In a small drone motor, one shaft joins the rotor to its bearings and holds the propeller. Heights are from the underside of the motor's fixed base.

**Interfaces**
- Two bearings with 2 mm bores, between 0 and 10.4 mm; inner rings 3.1 mm across.
- Below 0: a 0.2 mm shim, then a DIN 6799 clip of size 1.5, in a 5 mm hole through a 1.5 mm plate, with 2 mm of free depth below it.
- Aluminium rotor hub from 11.5 to 15.3 mm, at least 9 mm across, reamed 5.2 H7 with a 0.2 mm chamfer at the lower end. It must not turn on the shaft when the propeller nut is tightened with 0.64 N m.
- Coils begin 4.3 mm from the axis.
- Propeller on top of the hub: 5 mm thick, 5.1 mm bore.
- Lock nut M5 x 0.8, 5.7 mm high.

**Loads**
- 6 N of lift, 0.15 N m of bending in flips, 500 N of nut clamp, and knocks in crashes.

Outdoor use. Quantity: 8,000 a year.

All the bending passes through the 2 mm journal where it leaves the upper bearing. There 150 N mm over 0.77 mm³ is 194 MPa before the corner's notch effect, and crashes add more. So the shaft is stainless 420, hardened right through and then ground.

The journal is 1.99 mm and slides through its bearings. A 3 mm shoulder rests on the upper inner ring only. Below, a groove takes the clip with 0.05 mm of play.

The hub seat is ground to 5.23 mm h5, so the fit is 0.013 to 0.030 mm tight. At the loosest, about 69 MPa over 3.2 mm of length holds some 0.9 N m at friction 0.1, more than the nut's 0.64.

A 6.2 mm collar under the hub takes the nut's clamp and stays inside the coils. The M5 thread starts inside the propeller at 18.5 mm and ends at 26.5 mm, half a millimetre past the nut.

CAD program (build123d, mm):

```python
"""Motor shaft."""

from build123d import *

TUBE_TOP = 10.4
LEAD_IN = 0.2
SEAT_Z = 15.3
HUB_UNDER = 11.5
HUB_BORE = 5.2
HUB_PRESS = 0.03
SHAFT_TOP = 26.5
SHAFT_END = -1.5
THREAD_D = 5
DIMPLE_D, DIMPLE_DEPTH = 3, 1.5
COLLAR_D, COLLAR_T, SHOULDER_D, JOURNAL_D = 6.2, 0.6, 3, 1.99  # the journal slides through its bearings
SHIM_T = 0.2
CLIP_GROOVE_D = 1.5
CLIP_T = 0.4
CLIP_PLAY = 0.05
END_PLAY = 0.05  # set by picking the shim from 0.1 to 0.3


def half_section(points):
    """The half section (radius, height) of a round piece, to be revolved about z."""
    with BuildSketch(Plane.XZ) as section:
        Polygon(*points, align=None)
    return section.sketch


CLIP_Z = -SHIM_T - END_PLAY - CLIP_T
SHAFT_LOWER = [(JOURNAL_D / 2 - LEAD_IN, SHAFT_END), (JOURNAL_D / 2, SHAFT_END + LEAD_IN), (JOURNAL_D / 2, CLIP_Z), (CLIP_GROOVE_D / 2, CLIP_Z),
               (CLIP_GROOVE_D / 2, CLIP_Z + CLIP_T + CLIP_PLAY), (JOURNAL_D / 2, CLIP_Z + CLIP_T + CLIP_PLAY), (JOURNAL_D / 2, TUBE_TOP),
               (SHOULDER_D / 2, TUBE_TOP), (SHOULDER_D / 2, HUB_UNDER - COLLAR_T), (COLLAR_D / 2, HUB_UNDER - COLLAR_T)]
SHAFT_UPPER = [(COLLAR_D / 2, HUB_UNDER), ((HUB_BORE + HUB_PRESS) / 2, HUB_UNDER), ((HUB_BORE + HUB_PRESS) / 2, SEAT_Z - 2 * LEAD_IN),
               (THREAD_D / 2, SEAT_Z - LEAD_IN / 2), (THREAD_D / 2, SHAFT_TOP - 0.5), (THREAD_D / 2 - 0.5, SHAFT_TOP)]

with BuildPart() as shaft:
    revolve(half_section([(0, SHAFT_END), *SHAFT_LOWER, *SHAFT_UPPER, (DIMPLE_D / 2, SHAFT_TOP), (0, SHAFT_TOP - DIMPLE_DEPTH)]), Axis.Z)

result = shaft.part
```
